The middle of a servo case, 14.6 mm high between an upper and a lower plastic part of 20.2 x 40.3 mm, has to carry away about 3.5 W from a motor in still air. From the case centre, the motor is a 17.0 mm cylinder at y -8.6, entering from above, and a 10 mm square sensor hangs at y 10.2 with three thin wires to a board below. Four 2 mm screws run through at (±7.75, ±17.75) and clamp the stack. Lips on both neighbours, 0.85 mm thick, reach 1 mm inside: at the sides only between y 6 and 15.3, with outer faces 8.8 mm from the centre line, and at the motor's end within 4.5 mm of that line, with outer faces at y -18.85. It is a visible surface, and 30,000 are needed a year.

Nothing in the brief changes along the height, so an extruded section cut to 14.6 mm does the job, and 6063 conducts the heat that plastic would hold in. The section has a round motor seat, an open bay for sensor and wires, and a 2.4 mm passage for each screw.

The seat is bored to 17.1 mm, which leaves only 0.05 mm of air round the motor, and its top edge has a 0.3 mm lead-in. About 1.55 mm of metal remains beside the motor. Toward the near end wall the seat is open over 11 mm, because a full ring there would run into the neighbours' lips.

The other walls are 1.2 mm, which puts their inner faces 0.1 mm outside the neighbours' lips. Anodising gives the visible face its orange colour.

The model, in build123d:

```python
"""Sleeve."""

import math
from collections import namedtuple
from build123d import *

CASE_W = 20.2
CASE_L = 40.3
CASE_R = 0.8
WALL = 1.2
Z_SLEEVE = 5.8
Z_DECK = 20.4
INNER_W, INNER_L = CASE_W - 2 * WALL, CASE_L - 2 * WALL
SCREW_X, SCREW_Y = 7.75, 17.75
SCREW_PLACES = [(sx * SCREW_X, sy * SCREW_Y) for sx in (-1, 1) for sy in (-1, 1)]
Gear = namedtuple("Gear", "module teeth shift z face thin")
COAT, PLATING = 0.025, 0.003  # on the servo's gears, not on the sleeve; the gears only set the motor's y here
MOTOR_PINION = Gear(0.3, 10, 0.45, 22.4, 2.0, 0.015)
WHEEL_A = Gear(0.3, 46, -0.45, 22.9, 1.2, 0.065 + COAT)
PINION_C = Gear(0.4, 11, 0.36, 26.35, 4.2, 0.01)
OUTPUT = Gear(0.4, 41, -0.36, 26.5, 3.6, 0.01 + 2 * PLATING)
LEAD_IN = 0.3


def centres(pinion, wheel):
    return pinion.module * (pinion.teeth + wheel.teeth) / 2


Y_OUT = 10.2
Y_MID = Y_OUT - centres(PINION_C, OUTPUT)
Y_MOTOR = Y_MID - centres(MOTOR_PINION, WHEEL_A)
SEAT_D, SEAT_OPEN = 17.1, 11.0  # the sleeve's motor seat, and its opening toward the end wall
CHANNEL_D, SECTION_R = 2.4, 0.3
HIGH = (Align.CENTER, Align.CENTER, Align.MAX)


def corners(radius):
    """The case's four corners, out from a circle of this radius round each screw."""
    with BuildSketch() as plan:
        with Locations(*[(x + math.copysign(radius, x), y + math.copysign(radius, y)) for x, y in SCREW_PLACES]):
            RectangleRounded(4 * radius, 4 * radius, radius)
    return plan.sketch


def sleeve_extrusion(seat_d):
    """The extruded section: a bay for the electrics, the motor's seat, and a screw channel in each corner."""
    with BuildSketch() as rooms:
        with Locations((0, INNER_L / 2)):
            Rectangle(INNER_W, INNER_L / 2 - Y_MOTOR, align=(Align.CENTER, Align.MAX))
        add(corners(CHANNEL_D / 2 + 1), mode=Mode.SUBTRACT)
        with Locations((0, Y_MOTOR)):
            Circle(SEAT_D / 2 + WALL, mode=Mode.SUBTRACT)
            Circle(seat_d / 2)
            Rectangle(SEAT_OPEN, INNER_L / 2 + Y_MOTOR, align=(Align.CENTER, Align.MAX))
        with GridLocations(0, 2 * SCREW_Y, 1, 2):
            SlotCenterToCenter(2 * SCREW_X, CHANNEL_D)
    with BuildPart() as extrusion:
        with BuildSketch():
            RectangleRounded(CASE_W, CASE_L, CASE_R)
            add(rooms.sketch, mode=Mode.SUBTRACT)
        extrude(amount=Z_DECK - Z_SLEEVE)
        uprights = extrusion.edges().filter_by(Axis.Z)
        fillet([e for e in uprights if Y_MOTOR + 1 < e.center().Y < Y_MID and abs(e.center().X) < CASE_W / 2 - 0.1], 2 * SECTION_R)
        uprights = extrusion.edges().filter_by(Axis.Z)
        fillet([e for e in uprights if abs(abs(e.center().Y) - SCREW_Y + CHANNEL_D / 2) < 0.01 and abs(e.center().X) < SCREW_X - 0.1], SECTION_R)
    return extrusion.part


extrusion = sleeve_extrusion(SEAT_D)
with BuildPart() as sleeve:
    add(extrusion)
    with Locations((0, Y_MOTOR, Z_DECK - Z_SLEEVE)):  # lead-in for the motor
        Cone(SEAT_D / 2, SEAT_D / 2 + LEAD_IN, LEAD_IN, align=HIGH, mode=Mode.SUBTRACT)

result = sleeve.part
```
